This deck floors the electronics bay of a hospital cleaning robot (200 a year) and passes 8 kg, plus a 50 N push 620 mm higher, from four posts above to four below. From the trunk axis (x left, y rearward, mm), M5 posts stand below at (±142,−72),(±95,118) and above at (±128,−38),(±70,125); M4 screws for units come from above at x −97/−13 with y −126/−10, x 32/92 with y −118/22, and (28,36),(28,116),(124,−122),(124,−72),(140,21),(140,71), and M4 cover pins at radius 177.4, ±72° and ±135° from the front. From below come M4 at (±26,−143),(±50,156) and radius 176.9, ±120°, and M3 at x −120/0 with y 8/82; an M5 earth stud sits at (122,4), a 63 mm pipe at (80,64), 30 mm grommets at (±152,−6),(−66,−142),(−150,46) and a 20 mm one at (−120,100), inside radius 191, with a tank 17 mm underneath.

The deck has to tie two sets of posts that don't line up, and hold units that are changed from above, since the tank leaves only 17 mm below. I cut a plain disc of 3 mm 5052 aluminium by laser, so that every hole comes in one set-up.

Radius 188 leaves 3 mm to the limit all round. The push gives 50 × 620 = 31 N m. Over posts 163 mm apart in two pairs that is 95 N each, or 115 N with the weight. The farthest upper post stands 37 mm from its lower neighbour, so a 40 mm wide strip sees 115 × 37 / 60 = 71 MPa, well under yield.

The eighteen holes for units and cover pins are 5.4 mm, for clinch nuts, so nobody has to hold a nut underneath. The other screw holes are clearance holes, and the pipe gets 64 mm.

The part in build123d (millimetres):

```python
"""Middle deck."""

import math
from build123d import *

UP = (Align.CENTER, Align.CENTER, Align.MIN)
DOWN = (Align.CENTER, Align.CENTER, Align.MAX)
SIDES = (1, -1)  # the robot's left and right; it faces -y


def pair(*points):
    """Each point and its twin on the other side."""
    return [(side * p[0], *p[1:]) for p in points for side in SIDES]


def grid(dx, dy, x=0, y=0):
    return [(x + i * dx / 2, y + j * dy / 2) for i in SIDES for j in SIDES]


def ring(r, angles, x=0, y=0):
    """Points round (x, y), in degrees from straight ahead."""
    return [(x + r * math.sin(math.radians(a)), y - r * math.cos(math.radians(a))) for a in angles]


def shifted(points, by):
    return [(x + by[0], y + by[1]) for x, y in points]


CLEAR = {3: 3.4, 4: 4.5, 5: 5.5, 6: 6.6, 10: 10.5}
GLUE = 0.1
WALL = 3
FOOT_R, FOOT_Z = 206, 110  # the trunk is upright up to here, then a cone
SHOULDER_R = 184
SHOULDER_Z = 875
DECK_T, DECK_Z = 3, (225, 447, 828)
DECK_TOP = [z + DECK_T for z in DECK_Z]
DECK_R = (192, 188, 176)
POSTS = (pair((108, -104), (152, 198)), pair((142, -72), (95, 118)), pair((128, -38), (70, 125)))
LUG_W = 18
LUG_H = 16
LUG_HOLE = 16
WAIST_LUG_ANGLES = (72, -72, 135, -135)
LUG_FLOAT = 5  # a cover stands on its base lugs; the upper ones lie this far under their decks, and are located by the ends of their screws
SHELL_ANGLES = (120, -120)
SHELL_BLOCK_W = 12
CLINCH = {3: (4.2, 6.3, 1.5), 4: (5.4, 7.9, 2)}  # self-clinching nuts: hole, body, height
CLINCH_HOLE = CLINCH[4][0]
MIDDLE_WAYS = [(152, -6, 30), (-152, -6, 30), (-66, -142, 30), (-150, 46, 30), (-120, 100, 20)]
BOND_AT = (122, 4)
HOSE_AT = (80, 64)
HOSE_SHAFT_D = 63
UNITS = {
    "Blower": ((0, 160), (96, 96, 42), grid(78, 56), 4),
    "Pump": ((-152, 124), (52, 86, 44), grid(38, 60), 4),
    "Plane laser": ((0, -162), (50, 50, 26), grid(38, 38), 3),
    "Host computer": ((-55, -68), (114, 104, 50), grid(84, 116), 4),
    "Wheel driver": ((62, -48), (96, 128, 32), grid(60, 140), 4),
    "Safety relay": ((28, 76), (23, 68, 85), [(0, 40), (0, -40)], 4),
    "Edge relay": ((124, -97), (20, 40, 60), [(0, 25), (0, -25)], 4),
    "Contactor": ((140, 46), (36, 38, 46), [(0, 25), (0, -25)], 4),
    "Fuse holder": ((89, 142), (20, 48, 24), [(0, 30), (0, -30)], 4),
    "Charge guard": ((-89, 142), (20, 48, 24), [(0, 30), (0, -30)], 4),
}
FLOOR_UNITS, LOWER_UNITS = ("Fuse holder", "Charge guard"), ("Blower", "Pump", "Plane laser")
MIDDLE_UNITS = [name for name in UNITS if name not in FLOOR_UNITS + LOWER_UNITS]
BOARD_AT = (-60, 45)
BOARD_HOLES = grid(120, 74)
SHELF_Y = -161
SHELF_SCREWS = pair((26, 18))
PANEL_Y = 138
PANEL_SCREWS = pair((50, 18))


def drill(points, d, plane=Plane.XY, depth=None):
    """Holes in the piece that is being built: through all, or to a depth under the plane."""
    with Locations(plane), Locations(*points):
        Cylinder(d / 2, depth or 1000, align=DOWN if depth else (Align.CENTER,) * 3, mode=Mode.SUBTRACT)


def trunk_r(z):
    return FOOT_R - (FOOT_R - SHOULDER_R) * max(z - FOOT_Z, 0) / (SHOULDER_Z - FOOT_Z)


def lug_points(r, angles, x=0, y=0, width=LUG_W, gap=GLUE):
    """Where the holes of lugs lie whose corners stand a gap off a wall of that radius."""
    return ring(math.sqrt((r - gap) ** 2 - width**2 / 4) - LUG_HOLE, angles, x, y)


WAIST_LUG_Z, TOP_LUG_Z = (z - LUG_FLOAT - LUG_H for z in DECK_Z[1:])
WAIST_LUGS = lug_points(trunk_r(WAIST_LUG_Z + LUG_H / 2) - WALL, WAIST_LUG_ANGLES)
SHELL_BLOCK_Z = (DECK_TOP[1], DECK_Z[2] - LUG_H)
SHELL_BLOCKS = [lug_points(trunk_r(z + LUG_H / 2) - WALL, SHELL_ANGLES, width=SHELL_BLOCK_W, gap=0) for z in SHELL_BLOCK_Z]


def unit_screws(*names):
    return [p for name in names for p in shifted(UNITS[name][2], UNITS[name][0])]


def pierce(ways, names):
    for x, y, d in ways:
        drill([(x, y)], d)
    for name in names:
        drill(unit_screws(name), CLEAR[UNITS[name][3]])


MIDDLE_UNIT_SCREWS = unit_screws(*MIDDLE_UNITS)

with BuildPart() as deck:
    Cylinder(DECK_R[1], DECK_T, align=UP)
    pierce([*MIDDLE_WAYS, (*HOSE_AT, HOSE_SHAFT_D + 1)], [])
    drill([*POSTS[1], *POSTS[2], BOND_AT], CLEAR[5])
    drill(SHELL_BLOCKS[0] + shifted(SHELF_SCREWS, (0, SHELF_Y)) + shifted(PANEL_SCREWS, (0, PANEL_Y)), CLEAR[4])
    drill(shifted(BOARD_HOLES, BOARD_AT), CLEAR[3])
    drill(MIDDLE_UNIT_SCREWS + WAIST_LUGS, CLINCH_HOLE)

result = deck.part
```
